Beside the left ankle of an exoskeleton, four upright springs centre the foot's roll. They need a guard against kicks and against catching on things.

Datum: the roll axis is y (fore and aft), x points outboard, z up.

- Sole: top face at z = −49, with three M4 threads at x = 50, y = −28, 0 and 28. They are reached from above.
- Ankle bracket: fills x ±37, y ±39 from the sole up to z = −32.
- Springs: 12 mm thick, at x = ±30 and y = ±48, from z = −39 to 39, on posts that reach y = ±56. Their upper posts roll with the part above the axis.
- The part above the axis rolls 20° each way. Its lower corner then comes down to x = 44, z = 16.
- The inboard side stays open toward the boot.
- Springs must remain visible.
- Load: knocks in walking. Dust and oil.

Quantity: five a year.

The guard has to stand round moving springs while touching only the sole, so I make it an open frame: an arch in front, an arch behind and a rail outboard. It is printed in PA12 powder, since five a year pay for no mould and the hollows need no supports.

The arches begin at y = ±70, 14 mm beyond the posts. The rail runs from x = 44 to 58, 7 mm clear of the bracket, and its top stays at z = 1, 15 mm under the corner that comes down at full roll. Above it the print leaves the springs in sight but bare, up to z = 39: a flat thing meets the rail first, but a cord could catch there. Two strips of clear polyurethane sheet, 2 mm thick and 145 x 70 mm, therefore stand on the guard, one in front and one behind. Each is screwed to the outside of its arch and of the rail's end, from y = ±40 outward, with five tapping screws 2.9 x 9.5 on washers. They reach from z = −20 to 50, since the springs' upper posts rise to z = 47 at full roll. They keep cords off, leave the springs in sight and give way if the leg leans on them. Between y = ±40 the side stays open for the part above, which rolls out over the rail. A taut cord runs at x = 58 there, 10 mm outside the springs, which lean out to 47.5 at their tops; a loose end can still come in.

The outboard springs lean out at full roll, to x = 43.4 at the rail's top edge. An inner face at x = 44 would leave them 0.6 mm, which the print's tolerance and the screws' play can use up. From y = ±38 to ±58 the rail's inner face is therefore set back 2 mm, to x = 46, which leaves 2.6 mm. The hollows behind it start at x = 49 over their whole length, to keep a 3 mm wall.

One solid foot, from x = 42 to 56 and y = −34 to 34, lifts the rail 17 mm off the sole. The screws sit at the bottom of three wells through rail and foot, on 3 mm floors.

A round foot of 11.5 mm at each screw would be too weak for knocks from the side: the three would stand in one line, and the 8 mm wells would leave them walls of 1.75 mm. A leg of 10 kg that is stopped from 1 m/s within 10 mm gives 500 N; at the rail's top, 47 mm above the floors, that would bend three such feet with 69 MPa, and printed PA12 breaks at about 48. In the solid foot the stress is about 12 MPa.

The arches are hollow toward the springs, with a 4 mm end wall and a 3 mm skin. The rail is hollowed from below near its ends and solid between them, where the screws pull. Chamfers of 3 mm take the sharp edges off the two ends.

The two clear strips are pieces of their own, cut from flat sheet and bent round the guard's corners. The model has the holes for their screws.

CAD program (CadQuery, mm):

```python
"""Ankle guard L."""

import cadquery as cq

ROLL_HEIGHT = 62
WALL = 3
BOSS_FLOOR = 3
TREAD = 5
SOLE = 8
SOLE_TOP = TREAD + SOLE - ROLL_HEIGHT
GUARD_SCREWS = ((50, -28), (50, 0), (50, 28))
GUARD_ARCH = [(-48, -32), (58, -32), (58, 2, 5), (4, 30, 70), (-48, -2, 5)]
GUARD_LONG, GUARD_END, GUARD_SIDE = 84, 14, 14
GUARD_FOOT = (42, -34, 56, 34)  # one solid foot: three round ones would break in a sideways knock
FOOT_RADIUS = 3
SPRING_ROOM = (38, 58, 46)  # from y, to y, and the rail's inner face there: the outboard springs lean out to 43.4
# Holes for the clear strips' tapping screws 2.9: (x, z) on the arches, (y, z) on the rail's ends, diameter and depth
STRIP_ARCH, STRIP_RAIL, STRIP_HOLE = ((-36, -6), (4, 8), (44, -6)), ((46, -6), (72, -6)), (2.3, 8)
CLEAR = {3: 3.4, 4: 4.5, 5: 5.5, 6: 6.6, 8: 9}
HEAD = {3: 5.5, 4: 7, 5: 8.5, 6: 10, 8: 13}


def upright(x0, y0, x1, y1, z0, z1):
    """A block on the plan (x, y) from z0 to z1."""
    return cq.Workplane("XY", origin=(x0, y0, z0)).box(x1 - x0, y1 - y0, z1 - z0, centered=False)


def arch(y0, y1, inset=0):
    """The arch's front view (x, z), moved inward by inset, from y0 to y1."""
    profile = cq.Workplane("XZ", origin=(0, y0, 0)).polyline([c[:2] for c in GUARD_ARCH]).close()
    if inset:
        profile = profile.offset2D(-inset)
    body = profile.extrude(y0 - y1)
    for x, z, radius in GUARD_ARCH[2:]:
        corner = cq.selectors.NearestToPointSelector((x, (y0 + y1) / 2, z))
        body = body.edges(corner).fillet(radius - inset)
    return body


def make_ankle_guard_l():
    """Two arches and an outer rail round the roll springs."""
    (x0, low), (x1, _) = GUARD_ARCH[:2]
    near, far, inner = SPRING_ROOM
    end = GUARD_LONG - GUARD_END
    diameter, depth = STRIP_HOLE

    p = arch(-GUARD_LONG, GUARD_LONG).faces("|Y").edges().chamfer(3)
    p = p.cut(upright(x0 - 10, -end, x1 - GUARD_SIDE, end, low - 1, 60).edges("|Z").fillet(6))
    p = p.cut(upright(0, 6 - end, x1 + 10, end - 6, 1, 60))

    cutters = (
        arch(60, GUARD_LONG - 4, WALL).intersect(upright(x0, 50, x1 - GUARD_SIDE - 6, 90, low, 60)),
        upright(x0, near, inner, far, low - 1, 2),
        upright(inner + WALL, 36, x1 - WALL, GUARD_LONG - 6, low, 1 - WALL),
        cq.Workplane("XZ", origin=(0, GUARD_LONG, 0)).pushPoints(STRIP_ARCH).circle(diameter / 2).extrude(depth),
        cq.Workplane("YZ", origin=(x1, 0, 0)).pushPoints(STRIP_RAIL).circle(diameter / 2).extrude(-depth),
    )
    for cutter in cutters:
        p = p.cut(cutter).cut(cutter.mirror("XZ"))

    p = p.union(upright(*GUARD_FOOT, SOLE_TOP, low + 1).edges("|Z").fillet(FOOT_RADIUS))

    # Wells for M4 screws, from the rail's top down to the foot
    length = 1 - SOLE_TOP
    return (
        p.copyWorkplane(cq.Workplane("XY", origin=(0, 0, 1)))
        .pushPoints(GUARD_SCREWS)
        .cboreHole(CLEAR[4], HEAD[4] + 1, length - BOSS_FLOOR, length)
    )


result = make_ankle_guard_l()
```
